Add a connection for a vacuum gauge to the outlet pipe of a pump's backing valve. The pipe is stainless, 22 mm outside with a 2 mm wall, and has a 6 mm hole drilled radially through one side. Measure outwards from the pipe's surface at the hole's centre.

A rubber hose of 6 mm bore pushes on and is held by a double-wire clamp, 8 mm wide, for 8 to 12 mm. The hose carries a pressure reading only, with hardly any flow. Inside is backing vacuum with a trace of oil vapour; outside is air. The joint to the pipe must be leak-tight and stand the pull of a hose being changed. One goes on each pump, 200 a year.

A pressure reading needs little flow, so a 3 mm bore is enough and leaves a strong wall. Brass turns quickly from bar and silver-solders well to stainless.

The foot is a spigot 5.9 mm across and 3 mm long. It has 0.05 mm a side in the 6 mm hole, a gap that solder fills by itself, and it reaches right through the 2 mm wall. An 8 mm shoulder sets the depth and takes the push as a hose goes on. The pull of the hose comes on the solder round the spigot, about 37 mm² in shear, where even 200 N makes only some 5 MPa.

The hose part is plain, 8 mm across, which stretches the 6 mm rubber by a third so that it seals. Its straight length is 14 mm, room for the 8 mm clamp. The last 3 mm taper to 5.5 mm, so the hose starts easily.

CAD program (build123d, mm):

```python
"""Gauge nipple. On the backing side of the valve; in use the hose to a gauge closes it."""

from build123d import *

BRAZE_GAP = 0.1
GAUGE_D = 8
GAUGE_L = 17
GAUGE_HOLE = 6
GAUGE_BORE = 3


def half_section(*corners):
    """The sketch of a turned piece, from corners (diameter, z) or (diameter, z, chamfer)."""
    with BuildSketch(Plane.XZ) as sketch:
        with BuildLine():
            Polyline([(d / 2, z) for d, z, *_ in corners], close=True)
        make_face()
        for d, z, size in (corner for corner in corners if len(corner) == 3):
            chamfer(sketch.vertices().sort_by_distance((d / 2, z, 0))[0], size)
    return sketch.sketch


spigot = GAUGE_HOLE - BRAZE_GAP
with BuildPart() as part:
    revolve(half_section((GAUGE_BORE, -3), (spigot, -3), (spigot, 0), (GAUGE_D, 0), (GAUGE_D, GAUGE_L - 3), (5.5, GAUGE_L), (GAUGE_BORE, GAUGE_L)))

result = part.part
```
